- Leads the current from the last cell of a battery row up to a bolted connection.
- Datum: centre of the cell's pole, at its top; x toward the row's end, z up. The pole is a plain aluminium disc, 18 mm in diameter, with a 3 mm dimple in its centre, by which a camera can find it.
- The connection is an M6 brass insert at x = 26.7 mm, with a flange 16 mm across at z = 19.5. It sits in a plastic post whose foot begins at x = 16.7. The post slides in from the row's end once this part is on its pole.
- A cable lug 14 mm wide or a copper bar 20 mm wide is bolted on top at 6 N m, and may be undone for repair.
- 100 A continuously.
- Live metal must stay inside the end plate's outer face at x = 38.4, because the row passes close to steel walls.
- The cell swells a little with age; the post doesn't move with it.
- 12,000 a year.

One end is a weld and the other a bolted joint, and they ask for different things. Aluminium welds to the pole. Under the bolt it must not creep: 6 N m gives about 6 / (0.2 x 0.006) = 5 kN, and over the insert's flange that is 5,000 / 167 mm² = 30 MPa. Half-hard 1050 bears this. Nickel plating keeps oxide out of the bolted contact, while the foot is masked and stays bare for the laser.

A strip of 25 x 2 mm carries 100 A at 2 A/mm². Two bends with a 3 mm inside radius make a Z, and the upright between them can flex when the cell swells, which relieves the weld. It stands 1.5 mm from the post's foot, so the post slides in freely. The lower flat still covers the whole pole, and a 4 mm hole shows the dimple.

The upper arm ends 9 mm past the bolt, at x = 35.7, and so stays 2.7 mm inside the end plate's face. At 12,000 a year it is made in a progressive die.

CAD program (FreeCAD, mm):

```python
"""End tab."""

import FreeCAD as App
import Part
from FreeCAD import Vector

CLEAR = {3: 3.4, 4: 4.5, 5: 5.5, 6: 6.6, 8: 9}
INSERT_FLANGE = 1.5  # stands proud, so that no plastic is clamped in a joint that carries current
SHEET_T = 1.2  # the steel floor under the row
BEARER_H = 15
CELLS = 8  # in each of two modules
CELL_T = 47.8
CELL_H = 132.7
POLE_H = 3
CAN_H = CELL_H - POLE_H
PAD_GAP = 2
LINER_T = 0.5
CELL_PITCH = CELL_T + PAD_GAP
CELL_XS = [(i - (CELLS - 1) / 2) * CELL_PITCH for i in range(CELLS)]
PLATE_RISE = 4.5
PLATE_H = CAN_H + PLATE_RISE
BUSBAR_T = 2
BUSBAR_R = 3
BUSBAR_END = 14
BUSBAR_CORNER = 3
SIGHT_HOLE = 4
POST_W = 20
POST_H = 16.5
POST_X = 201  # live metal stays inside the end plates, so that it can't meet a wall on the module's way in
TAB_W, TAB_END, TAB_GAP = 25, 9, 1.5  # the end tab's width, its reach past the bolt, its gap to the post
MODULE_Z = SHEET_T + BEARER_H + LINER_T
TAB_Z = MODULE_Z + PLATE_H + POST_H + INSERT_FLANGE + BUSBAR_T


def edges_at(shape, points):
    """Edges whose centres lie at the given points."""
    return [e for e in shape.Edges if any(e.CenterOfMass.distanceToPoint(p) < 1e-4 for p in points)]


bolt = POST_X - CELL_XS[-1]
leg, low, high = bolt - (POST_W + BUSBAR_T) / 2 - TAB_GAP, BUSBAR_T / 2, TAB_Z - MODULE_Z - CELL_H - BUSBAR_T / 2
start, end = -BUSBAR_END, bolt + TAB_END
half = BUSBAR_T / 2

# Z-shaped section with sharp bends
outline = [
    (start, low - half),
    (leg + half, low - half),
    (leg + half, high - half),
    (end, high - half),
    (end, high + half),
    (leg - half, high + half),
    (leg - half, low + half),
    (start, low + half),
]
points = [Vector(x, TAB_W / 2, z) for x, z in outline]
section = Part.Face(Part.makePolygon(points + points[:1]))
tab = section.extrude(Vector(0, -TAB_W, 0))

# Bends
inner = [Vector(leg - half, 0, low + half), Vector(leg + half, 0, high - half)]
outer = [Vector(leg + half, 0, low - half), Vector(leg - half, 0, high + half)]
tab = tab.makeFillet(BUSBAR_R, edges_at(tab, inner))
tab = tab.makeFillet(BUSBAR_R + BUSBAR_T, edges_at(tab, outer))

# Rounded corners at both ends
ends = [Vector(x, y, z) for x, z in ((start, low), (end, high)) for y in (-TAB_W / 2, TAB_W / 2)]
tab = tab.makeFillet(BUSBAR_CORNER, edges_at(tab, ends))

# Sight hole and bolt hole
for x, d in ((0, SIGHT_HOLE), (bolt, CLEAR[6])):
    tab = tab.cut(Part.makeCylinder(d / 2, high + 2 * BUSBAR_T, Vector(x, 0, -BUSBAR_T / 2)))

result = tab
Part.show(result)
```
